A brake thruster rocks a few degrees on a fixed steel pin through its two aluminium foot lugs. Each lug needs a replaceable bearing.

- Pin: 20 mm across. It must slide in by hand after the bearing is fitted.
- Lug: 27 mm thick, bored 25 mm; the lugs stand 66 mm apart.
- The bracket between them needs a gap of 60 mm from bearing to bearing, and rubs on the bearings' faces.
- The lug's inner face is flat to 18 mm from the pin's centre.
- Load: 630 N radially on each.
- Outdoors, wet, seldom greased.
- 3,000 a year.

Slow rocking under a light load in the wet suits phosphor bronze, turned from hollow bar and parted off.

The 66 mm between the lugs and the 60 mm gap fix the flange at 3 mm. It is 32 mm across, which keeps it on the lug's flat face. The bush is pressed in from the gap, so the bracket can only push it further home.

The seat is 25.06 mm across for a 0.06 mm press fit. Pressing closes the bore, so it is turned to 20.23 mm to end near 20.2. With 25 mm in the lug, the pressure is 630 / (20 × 25) = 1.3 MPa, and the end stays 2 mm inside the lug's outer face. A small undercut behind the flange lets it seat flat, and a tapered nose starts the bush in its bore.

The model, in CadQuery:

```python
"""Foot bush."""

import cadquery as cq

PIN_D = 20
FOOT_BUSH_BORE = PIN_D + 0.23
LUG_OUTER, LUG_GAP = 120, 60
LEAD_IN = 0.5
LUG_T = 27
FOOT_BUSH_D, FOOT_BUSH_PRESS, FOOT_BUSH_L, FOOT_BUSH_FLANGE_D = 25, 0.06, 25, 32
FOOT_BUSH_FLANGE_T, UNDERCUT_W, UNDERCUT_DEPTH = (LUG_OUTER - LUG_GAP) / 2 - LUG_T, 1.1, 0.25


def foot_bush_outline():  # z = 0 lies under the flange
    bore_r, seat_r, flange_r = FOOT_BUSH_BORE / 2, (FOOT_BUSH_D + FOOT_BUSH_PRESS) / 2, FOOT_BUSH_FLANGE_D / 2
    return [(flange_r, -FOOT_BUSH_FLANGE_T), (flange_r, 0), (seat_r - UNDERCUT_DEPTH, 0), (seat_r - UNDERCUT_DEPTH, UNDERCUT_W), (seat_r, UNDERCUT_W),
            (seat_r, FOOT_BUSH_L - 1.5), (seat_r - LEAD_IN, FOOT_BUSH_L),
            (bore_r + LEAD_IN, FOOT_BUSH_L), (bore_r, FOOT_BUSH_L - LEAD_IN), (bore_r, -FOOT_BUSH_FLANGE_T)]


bush = cq.Workplane("XZ").polyline(foot_bush_outline()).close().revolve(360, (0, 0, 0), (0, 1, 0))

result = bush
```
